Design the shelf that carries 2.5 kg of drive electronics over a robot's battery. 20 a year, dry bay. Datum: bay centre, z = 0 on the battery's top, which must stay free.

It slides in along y between walls 224 mm apart. Eight M6 screws come through the walls at y = ±154 and ±210, z = 20.

M4 studs for the units, at x,y: (−27.75,−80) (−76.25,−220) (−27.75,220) (−76.25,80) (76.25,−80) (27.75,−220) (76.25,220) (27.75,80) (42,−2) (22,−58) (76,63) (62,−63) (39.5,63) (24.5,17) (100,50) (90,−50). M3 standoffs: (−80,±50) (0,±50).

The battery's lock tongue, 18 mm wide, turns down at x = 0 to z = 21, with its outer face at y = 233.8. It needs something to catch behind, good for 115 N outward. The lock body starts at z = 33.5.

One folded sheet does all of this. I use 3 mm 5052, which bends without cracking and takes pressed-in studs. Two side flanges turn up to meet the wall screws. The tray is 223 mm wide outside, so it slides in with 0.5 mm a side, and shims at the screws take that up. Its underside is 3 mm above the battery.

The floor is 462 mm long and has 4 mm holes for the sixteen studs and 4.2 mm holes for the four standoffs. All are laser-cut in the flat, so their positions cost nothing extra.

At the lock end a 100 mm wide tab runs on and folds up to z = 32, just under the lock body. Its inner face is at y = 234, 0.2 mm outside the tongue. With 115 N about 20 mm above the floor, and only the tongue's 18 mm of width counted, bending is 2,300 / 27 = 85 N/mm², which 5052-H32 stands.

The part in build123d (millimetres):

```python
"""Shelf. Here z = 0 is the ground, 204 mm below the battery's top."""

import math
from collections import namedtuple
from functools import cache
from build123d import *

TRACK = 364
TUB_L = 230
TUB_T = 3
SHELF_Z, SHELF_T, SHELF_HALF, SHELF_RIM, SHIM = 207, 3, 231, 236, (12, 6.2, 0.5)
SHELF_TOP = SHELF_Z + SHELF_T
LOWER_Z = 244
UPPER_Z = 294
MIDDLE_Z = (LOWER_Z + UPPER_Z) / 2
BRACKET_BOLTS = [(v, z) for v in (-28, 28) for z in (224, MIDDLE_Z)]
WHEEL_LEAD = 7
Unit = namedtuple("Unit", "size places sockets")
CORNERS = [(sx, sy) for sx in (-1, 1) for sy in (-1, 1)]
DRIVER = Unit((97, 150, 31), [(52 * sx, 150 * sy) for sx, sy in CORNERS],
              {"channel A": (25, 32, WHEEL_LEAD), "channel B": (25, -32, WHEEL_LEAD), "plus": (-34, 12, 6), "minus": (-34, -12, 6), "bus in": (-10, -50, 3), "bus out": (-10, 50, 3)})
CONTACTOR = Unit((40, 66, 52), [(32, -30)], {"in": (13, 0, 6), "coil": (-13, 0, 3), "mirror": (0, 0, 3), **{f"out {k}": (13 * sx, 15 * sy, 6) for k, (sx, sy) in enumerate(CORNERS)}})
FUSE_BOX = Unit((28, 136, 28), [(69, 0)], {"plus": (7, -50, 7), "minus": (-7, -50, 7), "main": (7, 14, 6), "controller": (7, 28, 3), "outlet": (-7, -6, 6), "charge": (-7, 8, 5),
                                           **{f"return {k}": (-7, y, 6) for k, y in enumerate((-24, 30, -36, 42))}})
RECEIVER = Unit((30, 56, 14), [(32, 40)], {"signal": (-7, 0, 3), "aerial": (7, 0, 2)})
SAFETY_RELAY = Unit((20, 110, 36), [(95, 0)], {"button": (-2, 32, 4), "controller": (0, -20, 4), "mirror": (0, -34, 3)})
CONTROLLER_AT = (-40, 0)
CONTROLLER_HOLES = (80, 100)
EAR = 10
CLEAR = {2: 2.4, 3: 3.4, 4: 4.5, 5: 5.5, 6: 6.6, 8: 9}
STANDOFF_D = 4.2
DOWN = (Align.CENTER, Align.CENTER, Align.MAX)
CUT = Mode.SUBTRACT
X = Vector(1, 0, 0)
Z = Vector(0, 0, 1)


def tan(degrees):
    return math.tan(math.radians(degrees))


def seat(point, way=Z, x=None):
    """A place whose z points out of a face."""
    return Plane(origin=point, z_dir=way, x_dir=x).location


def drilled(d, depth):
    Cylinder(d / 2, depth, align=DOWN, mode=CUT)


def folded(corners, spans, t, r, plane):
    """Sheet folded along lines square to plane. corners: its section, with the metal on the left of the way they run.
    spans: for each facet (low, high) along the folds, or two such pairs for a facet that tapers. r: inside radius."""
    points = [Vector(*c) for c in corners]
    ways = [(b - a).normalized() for a, b in zip(points, points[1:])]
    turns = [0, *(math.degrees(math.atan2(a.cross(b).Z, a.dot(b))) for a, b in zip(ways, ways[1:])), 0]
    radii = [r + t * (turn > 0) for turn in turns]
    backs = [radius * tan(abs(turn) / 2) for radius, turn in zip(radii, turns)]
    parts, last = [], None
    for k, (way, span) in enumerate(zip(ways, spans)):
        first, second = span if isinstance(span[0], tuple) else (span, span)
        length, left = (points[k + 1] - points[k]).length, Z.cross(way)
        ends = [[points[k] + way * s + Z * (a + (b - a) * s / length) for a, b in zip(first, second)] for s in (backs[k], length - backs[k + 1])]
        parts.append(Solid.extrude(Face(Wire.make_polygon([*ends[0], *ends[1][::-1]])), left * t))
        if abs(turns[k]) > 0.01:
            low, high = (Vector(ends[0][0].X, ends[0][0].Y, pick(ends[0][i].Z, last[i].Z)) for i, pick in ((0, max), (1, min)))
            edge = Face(Wire.make_polygon([low, high, high + left * t, low + left * t]))
            parts.append(Solid.revolve(edge, abs(turns[k]), Axis(low + left * math.copysign(radii[k], turns[k]), -Z if turns[k] > 0 else Z)))
        last = ends[1]
    return plane * parts[0].fuse(*parts[1:], tol=1e-4).clean()


def ears(unit):
    """The two screw holes of a cased unit, about its middle."""
    return [(s * unit.size[0] / 4, s * (unit.size[1] - EAR) / 2) for s in (-1, 1)]


def unit_holes(*units):
    return [(x + dx, y + dy) for unit in units for x, y in unit.places for dx, dy in ears(unit)]


ACROSS_Y = Plane.XZ  # sections in x and z; its normal is -y
ACROSS_X = Plane.YZ  # sections in y and z; its normal is +x
WALL_BOLTS = [(s, y + v, z) for s in (-1, 1) for y in (-TRACK / 2, TRACK / 2) for v, z in BRACKET_BOLTS]
SHELVED = (SAFETY_RELAY, DRIVER, CONTACTOR, FUSE_BOX, RECEIVER)
CONTROLLER_SCREWS = [(sx * CONTROLLER_HOLES[0] / 2, sy * CONTROLLER_HOLES[1] / 2) for sx in (-1, 1) for sy in (-1, 1)]


@cache
def make_shelf():
    half, wide = TUB_L / 2 - TUB_T - SHIM[2], (-SHELF_HALF, SHELF_HALF)  # it slides in with play, which shims take up at the bolts
    with BuildPart() as shelf:
        add(folded([(-half, SHELF_RIM), (-half, SHELF_Z), (half, SHELF_Z), (half, SHELF_RIM)], [wide] * 3, SHELF_T, SHELF_T, ACROSS_Y))
        lip = SHELF_HALF + 2 * SHELF_T  # the lock's tongue catches behind it
        add(folded([(SHELF_HALF - 10, SHELF_Z), (lip, SHELF_Z), (lip, SHELF_RIM)], [(-50, 50)] * 2, SHELF_T, SHELF_T, ACROSS_X))
        with Locations([seat((s * half, y, z), s * X) for s, y, z in WALL_BOLTS if z < SHELF_RIM]):
            drilled(CLEAR[6], SHELF_T)
        with Locations([(x, y, SHELF_TOP) for x, y in unit_holes(*SHELVED)]):
            drilled(4, SHELF_T)
        with Locations([(CONTROLLER_AT[0] + x, CONTROLLER_AT[1] + y, SHELF_TOP) for x, y in CONTROLLER_SCREWS]):
            drilled(STANDOFF_D, SHELF_T)
    return shelf.part


result = make_shelf()
```
